This is the moving half of the hinge that lets a spraying drone's arm fold down. Datum: where the arm tube's axis meets the body's upright stop face; x runs out along the tube, z up from it.

- Tube: 30 mm outside, 27 inside, starting at x 12, and drilled level across its axis at x 35, 3.2 mm, for an M3 bolt. It rises 4 degrees when latched.
- Hinge pin: 5.96 mm, at x 7.44, z −22.57, in a fork 35.2 mm wide.
- Lift must shut the joint on the stop face after 0.3 degrees.
- Latch hook: holding face at x 24.05, tip at z 27.5, lever underside at z 32.7.
- Folding ends after 87 degrees on an upright rubber face 6 mm inboard of the pin and 13 to 25 mm below it.
- A 25.4 mm rubber cable liner presses into the inner mouth.
- Lift: 85 N at x 400.
- Outdoors, in spray; 1,200 a year.

Stop, tooth, heel and tube socket must keep their places relative to one pin, so I mill them in one piece from 6061-T6. It is 35 mm wide, 0.1 mm clear of the fork on each side.

Lift gives 85 × 0.393 = 33 N m about the pin. The end face leans 4.3 degrees from square: 4 for the arm's rise and 0.3 for the travel before it shuts. Its top edge is 40 mm above the pin, where the force is about 830 N.

The tooth's back stands at x 24 and its top at z 32, so the hook drops 4.5 mm behind it. Below, a heel meets the rubber face flat at 87 degrees. An 8 mm hole lightens it.

The tube enters a 30.1 mm bore 46 mm deep, with a lead-in, for bonding. A 3.2 mm cross hole takes a bolt as a second hold. The 25 mm bore behind grips the liner.

CAD program (CadQuery, mm):

```python
"""Arm sleeve."""

import math
import cadquery as cq

M3_CLOSE = 3.2
RISE = 4
FOLD = 87
ARM_PLAY = 0.3  # degrees that thrust lifts an arm off its hook on to the stop face, which is the room that the hook drops into
CHIN_Z = -47
BUFFER_T = 3
PIVOT = (9, -22)
PIVOT_HOLE = 6
CABLE_BORE = 25
SOCKET_D, SOCKET_FLATS, SOCKET_BORE, LEAD_IN = 36, 35, 30.1, 0.5
SLEEVE_L, SLEEVE_SHOULDER, SLEEVE_BOLT = 58, 24, 35
SLEEVE_TOP, HEEL_R, TOOTH_Z, TOOTH_L = 18, 7, 32, 3
HEEL_WINDOW_AT, HEEL_WINDOW_D = (22, -22.5), 8
ARM_TUBE_FROM = 12


def turned(point, angle):
    """A point of a plane turned about the origin."""
    c, s = math.cos(math.radians(angle)), math.sin(math.radians(angle))
    return point[0] * c - point[1] * s, point[0] * s + point[1] * c


def socket_room(start, end):
    """The bore for an arm tube along x, with its lead-in at the end."""
    r = SOCKET_BORE / 2
    return (
        cq.Workplane("XY")
        .polyline([(end, 0), (start, 0), (start, r), (end - LEAD_IN, r), (end, r + LEAD_IN)])
        .close()
        .revolve(360, (0, 0), (1, 0))
    )


SLEEVE_PIVOT = turned(PIVOT, -RISE)


def on_heel(along):
    """The point of the sleeve's heel that lies on the buffer's face, so far below the pin, when the arm is folded."""
    x, z = turned((BUFFER_T - PIVOT[0], -along), FOLD - RISE)
    return SLEEVE_PIVOT[0] + x, SLEEVE_PIVOT[1] + z


HEEL_END = on_heel(PIVOT[1] - CHIN_Z)


def sleeve_root():
    """The sleeve's root: stop face, latch tooth, and the heel that ends the fold."""
    gap = (SLEEVE_TOP - PIVOT[1]) * math.tan(math.radians(ARM_PLAY))
    behind = (PIVOT[0] - (PIVOT[0] - BUFFER_T) * math.cos(math.radians(FOLD))) / math.sin(math.radians(FOLD))
    heel, top = on_heel(-behind), turned((gap, SLEEVE_TOP), -RISE)
    return (
        cq.Workplane("XZ")
        .polyline([
            heel,
            HEEL_END,
            (HEEL_END[0], 0),
            (SLEEVE_SHOULDER, 0),
            (SLEEVE_SHOULDER, TOOTH_Z),
            (SLEEVE_SHOULDER - TOOTH_L, TOOTH_Z),
            top,
        ])
        .close()
        .extrude(SOCKET_FLATS / 2, both=True)
        .edges(cq.selectors.NearestToPointSelector((heel[0], 0, heel[1])))
        .fillet(HEEL_R)
    )


def socket():
    """The round socket with its two flats."""
    plane = cq.Workplane("YZ", origin=(SLEEVE_SHOULDER, 0, 0))
    length = SLEEVE_L - SLEEVE_SHOULDER
    flats = plane.rect(SOCKET_FLATS, SOCKET_D + 2).extrude(length)
    return plane.circle(SOCKET_D / 2).extrude(length).intersect(flats)


side = cq.Workplane("XZ", origin=(0, -SOCKET_FLATS / 2, 0))

sleeve = (
    sleeve_root()
    .union(socket())
    .cut(socket_room(ARM_TUBE_FROM, SLEEVE_L))
    .copyWorkplane(cq.Workplane("YZ", origin=(SLEEVE_L, 0, 0)))
    .pushPoints([(0, 0)])
    .hole(CABLE_BORE)
    .copyWorkplane(side)
    .pushPoints([SLEEVE_PIVOT])
    .hole(PIVOT_HOLE)
    .copyWorkplane(side)
    .pushPoints([HEEL_WINDOW_AT])
    .hole(HEEL_WINDOW_D)
    .copyWorkplane(side)
    .pushPoints([(SLEEVE_BOLT, 0)])
    .hole(M3_CLOSE)
)

result = sleeve
```
